The chain that drives a cleaning brush tries to swing its motor outward, because the motor hangs on the thin tail of an end plate. A stay must tie that tail to the arm that carries the head. The two faces to be joined, the inner one of the motor's mount on that tail and the arm's outer one, look at each other and are 283.5 mm apart. Each has two M5 fixing points, 52 mm apart in height, on one common upright line. The motor's body ends 13.5 mm ahead of that line, but slides up to 2 mm nearer to it when the chain is tightened. A moving track starts 85 mm behind the line. The peak pull in the stay is 134 N. The place is wet and outdoors, and we build 50 a year.

A pull of 134 N along a straight line needs very little metal, so the stay is a strip of 1.5 mm 5052 with both ends folded the same way. It is laser-cut, and the two folds are its only forming.

The web is 72 mm high, which leaves 10 mm beyond each screw's centre. It stands behind the screw line, and the 23 mm end flanges point forward, stopping 4 mm short of the motor, and still 2 mm short with the chain fully tightened. Each flange has two 5.5 mm holes.

As the web lies 13 mm behind the screws, the pull bends both flanges and web: 134 N x 13 mm = 1.7 N m on 27 mm³, or 65 MPa. That is well within 5052-H32. Plain tension adds only 134 / 108 = 1.2 MPa in the web.

The model, in CadQuery:

```python
"""Motor stay. Ties the end plate's tail to the arm that carries the head, so that the chain's pull doesn't turn the motor out of line.

x runs to the rear from the brush's axis, y outward from the robot's middle, and z up from the glass on which the tracks run.
The arm's face is at y = ARM_U, and the motor mount's at y = MOUNT_U.
"""

import cadquery as cq

SIDES = (-1, 1)
CLEAR = {3: 3.4, 4: 4.5, 5: 5.5, 6: 6.6, 8: 9.0, 10: 10.5}  # ISO 273
AXIS_Z = 85
INNER_U = 203
INNER_T = 3
BAY_U = INNER_U + INNER_T
HEAD_U, END_T = 500, 2.5
HOOD_U = HEAD_U - END_T
END_X = 224
CHAIN_PITCH = 9.525
SPROCKET_TEETH = 19
CHAIN_LINKS = 54
BRUSH_MOTOR_X = (CHAIN_LINKS - SPROCKET_TEETH) / 2 * CHAIN_PITCH
MOUNT_T = 5
MOUNT_U = HOOD_U - MOUNT_T
MOUNT_HOLES = [(BRUSH_MOTOR_X + a * 43.5, AXIS_Z + b * 26) for a in SIDES for b in SIDES]
STAY_T, STAY_H, STAY_FLANGE, STAY_SCREWS = 1.5, 72, 23, MOUNT_HOLES[2:]
ARM_T = 3
ARM_U = BAY_U + ARM_T

tip = END_X - STAY_FLANGE
length = MOUNT_U - ARM_U
bottom = AXIS_Z - STAY_H / 2

# Folded sheet, with inside radii of one thickness
inside = (
    cq.Workplane("XY", origin=(tip, ARM_U + STAY_T, bottom))
    .box(STAY_FLANGE - STAY_T, length - 2 * STAY_T, STAY_H, centered=False)
    .edges("|Z and >X")
    .fillet(STAY_T)
)
stay = (
    cq.Workplane("XY", origin=(tip, ARM_U, bottom))
    .box(STAY_FLANGE, length, STAY_H, centered=False)
    .edges("|Z and >X")
    .fillet(2 * STAY_T)
    .cut(inside)
)

# Screw holes through both flanges
screws = cq.Workplane("XZ").pushPoints(STAY_SCREWS).circle(CLEAR[5] / 2).extrude(-HEAD_U)

result = stay.cut(screws)
```
